A walking exoskeleton has a stiff metal band round the back of the pelvis, and its two rear corners need lining where the wearer, who has no feeling there, leans on them. The band is 90 mm high with an inside corner radius of 59.5 mm; measured from where that corner's curve begins, the straight side is free for 24 mm before an upright, and the straight back is free for 26 mm before a 4 mm back plate, whose soft pad overhangs it by 12 mm, widening over the lowest 18 mm of the band to 38 mm at its lower edge. Allow 200 N from a wearer leaning into one corner, expect sweat and regular washing, and plan for 200 pieces a year, one shape for both sides.

The liner is a plain rectangle of cloth-faced foam, cut flat and bent into the corner as it is fitted. Being the same top and bottom, it serves the other side turned over. It is glued to the band with a waterproof contact adhesive and washed in place with a damp cloth, so the foam must be closed-cell, which does not soak up sweat or water.

It is 10 mm thick, 88 mm high and 126 mm long along its middle. The height leaves 1 mm of band at each edge, so the foam does not curl over the metal. The length covers the whole curve, 86 mm at mid-thickness, then about 17 mm of the side and 23 mm of the back. That stops short of both the upright and the back plate; the overhanging pad's soft edge presses on the last 8 mm, and on up to 32 mm at the bottom, where the pad widens.

A push into the corner is carried by the area seen along it, which is 99 mm wide between the ends of the liner's inner face. Spread evenly, 200 N over 99 × 88 mm is 23 kPa, and the foam should give about a quarter of its thickness at that pressure.

That is about five times the 4.3 kPa (32 mmHg) usually taken as the limit for lasting pressure on skin, at which this area carries only 37 N. The liner therefore eases a short lean but does not make a lasting one safe, and no foam in this corner would. It is therefore supplied with instructions that have the wearer, who cannot feel when it is time, shift off the corner by the clock, at least every 15 minutes and for two minutes each time so that the blood returns, and have the skin checked after each use; if redness stays, the band must not be worn again until the skin has cleared and the band has been refitted. A thinner liner would fit as well, but it would have less travel before the wearer meets the band.

The model, in CadQuery:

```python
"""Band liner, drawn bent as it sits in the left corner: x to the wearer's left from the middle of the body,
y backward from the hip axis, z up from half the band's height. On the band's inner face the corner's curve
begins at y = 63.5 on the side and at x = 130.8 on the back."""

import math
import cadquery as cq

HIP_X = 204
CANT = 6  # degrees; the side plates, bolted outside the band, are tilted by this at the hips and bent upright above
JOINT_GAP = 6
BAR_T = 10
PLATE_BEND_R = 40
HIP_BEND_Y = 76
BAND_T, BAND_Y, BAND_R, BAND_TIP = 6, 126, 62.5, -36
LINER_T = 10
LINER_Z = (-44, 44)
LINER_START, LINER_END = 82, 208  # distances from the band's left tip, along the liner's middle

BAND_X = (
    HIP_X
    + HIP_BEND_Y * math.sin(math.radians(CANT))
    - (PLATE_BEND_R + BAR_T + JOINT_GAP) * math.cos(math.radians(CANT))
    + PLATE_BEND_R
)  # the band's outer face

# the liner's outer faces, against the band, and the centre of the corner's curve
side_x = BAND_X - BAND_T
back_y = BAND_Y - BAND_T / 2
outer_r = BAND_R - BAND_T / 2
corner_x, corner_y = side_x - outer_r, back_y - outer_r

# the liner's ends
side_end = BAND_TIP + LINER_START
curve_length = (outer_r - LINER_T / 2) * math.pi / 2
back_end = corner_x - (LINER_END - LINER_START - (corner_y - side_end) - curve_length)

result = (
    cq.Workplane("XY", origin=(0, 0, LINER_Z[0]))
    .moveTo(side_x, side_end)
    .lineTo(side_x, corner_y)
    .tangentArcPoint((corner_x, back_y), relative=False)
    .lineTo(back_end, back_y)
    .lineTo(back_end, back_y - LINER_T)
    .lineTo(corner_x, back_y - LINER_T)
    .tangentArcPoint((side_x - LINER_T, corner_y), relative=False)
    .lineTo(side_x - LINER_T, side_end)
    .close()
    .extrude(LINER_Z[1] - LINER_Z[0])
)
```
